This piece joins the two beams of a gantry bridge at the end where the leads enter. Twelve a year.

Datum: the beams' underside, midway between them, seen from outside. The beams are 150 wide and 300 high, centred 240 mm to the left and right, and end flush against the piece. The leads go into the right-hand beam at its centre, 150 mm up, through a rubber bush made for a 90 mm hole. A cable-chain arm, 160 mm wide and 10 thick, is welded on outside in the middle, with its underside 65.5 mm up; the chain pulls sideways with about 200 N.

The carriage's wheels run outside the beams' centres and twist each beam outward with up to 0.7 kN m. A cabinet floor lies 500 mm above the datum.

The two beams want to roll in opposite directions, so a plate across both ends lets the twists cancel. I use one S235 plate, 15 mm thick and 390 mm high, plasma-cut and welded on. Between the beams it sees 700,000 / (15 x 390² / 6) = 1.8 MPa, so it is stiff rather than highly stressed, and it stays well below the cabinet.

It is 730 mm wide: 50 mm beyond each beam, which gives room for the weld down their outer sides. Above the beams the sides slope in to a crown 600 mm wide.

The 90 mm hole for the bush is drilled after welding, in line with the right-hand beam. A 14 mm hole opens into the other beam.

The part in build123d (millimetres):

```python
"""Cable end plate. It lies flat: y runs up from the beams' underside, and z = 0 is the face that meets the beams.
left_hole is the hole for the leads; seen from outside it is on the right, at +x."""

from build123d import *

WEB_HOLE = 90
BEAM_H = 300
BEAM_X = 240
END_PLATE = (730, 390, 15)
END_CROWN = 300
Z = Vector(0, 0, 1)
UNDER = (Align.CENTER, Align.CENTER, Align.MAX)


def top(z):
    return Plane.XY.offset(z)


def holes(d, points, plane, depth):
    """Holes from a plane into the piece that is being built."""
    with Locations(plane), Locations(*points):
        Cylinder(d / 2, depth, align=UNDER, mode=Mode.SUBTRACT)


def shaped_plate(outline, t, *drillings):
    with BuildPart() as piece:
        with BuildSketch():
            Polygon(*outline, align=None)
        extrude(amount=t, dir=Z)
        for d, points in drillings:
            holes(d, points, top(t), t)
    return piece.part


left_hole = WEB_HOLE

half, h = END_PLATE[0] / 2, END_PLATE[1]
outline = [(-half, 0), (half, 0), (half, BEAM_H), (END_CROWN, h), (-END_CROWN, h), (-half, BEAM_H)]

result = shaped_plate(outline, END_PLATE[2], (14, [(-BEAM_X, BEAM_H / 2)]), (left_hole, [(BEAM_X, BEAM_H / 2)]))
```
